- Closes the side port in a thruster's nose cap against grit and poking, yet lets sea pressure through to a rubber diaphragm inside.
- The port: an M6 thread through about 8.2 mm of aluminium, at the bottom of a flat recess 18.5 mm across.
- The diaphragm moves some 5 cm³ at most, slowly, as oil warms or is lost.
- Pressure is the same on both sides, down to 350 m.
- Nothing may stick through far enough to touch the spring behind the port.
- Rinsed with fresh water after each dive.
- Four per vehicle, so 400 a year.

A screwed-in plug with a crooked passage does both jobs. It is turned from 6061-T6 bar in one chucking and anodised like the cap it sits in, so the two do not corrode each other.

The head is 18 mm across, which sits in the recess with 0.25 mm all round, and 17 mm long, which leaves enough to grip. The M6 shank is 8 mm long and ends about flush with the inside of the 8.2 mm wall, clear of the spring.

A 2.5 mm hole runs up the shank to 6 mm above the seat. A 2 mm hole from the side meets it 3 mm above the seat. Water gets round the corner easily, but a wire or a jet cannot reach the rubber in a straight line. At the thread's relief the wall round the hole is still 1 mm. A fine groove runs round the head.

The part in FreeCAD (millimetres):

```python
"""Corner stub."""

import FreeCAD as App
import Part
from FreeCAD import Vector

PITCH = 1  # ISO metric coarse
X = Vector(1, 0, 0)
Z = Vector(0, 0, 1)

stub = 18
stub_length = 17
stub_seam = 8
stub_grip = 8
STUB_THREAD = 6
relief = 2

r = stub / 2
core = STUB_THREAD / 2 - 0.75 * PITCH

outside = [
    # Profile of a male thread from its tip to the shoulder, with relief and chamfer.
    (STUB_THREAD / 2 - 0.7 * PITCH, -stub_grip),
    (STUB_THREAD / 2, -stub_grip + 0.7 * PITCH),
    (STUB_THREAD / 2, -relief),
    (core, -relief),
    (core, 0),
    (r, 0),
    # groove
    (r, stub_seam),
    (r - 0.2, stub_seam),
    (r - 0.2, stub_seam + 0.5),
    (r, stub_seam + 0.5),
    (r, stub_length - 0.5),
    (r - 0.5, stub_length),
]

points = [Vector(u, 0, v) for u, v in [(0, -stub_grip), *outside, (0, stub_length)]]
section = Part.Face(Part.makePolygon(points + points[:1]))
piece = section.revolve(Vector(0, 0, 0), Z, 360)

# The sea reaches the diaphragm through a small cross hole
holes = [
    Part.makeCylinder(2.5 / 2, stub_grip + 6, Vector(0, 0, -stub_grip), Z),
    Part.makeCylinder(2 / 2, r, Vector(r, 0, 3), -X),
]

result = piece.cut(holes[0].fuse(holes[1]))
Part.show(result)
```
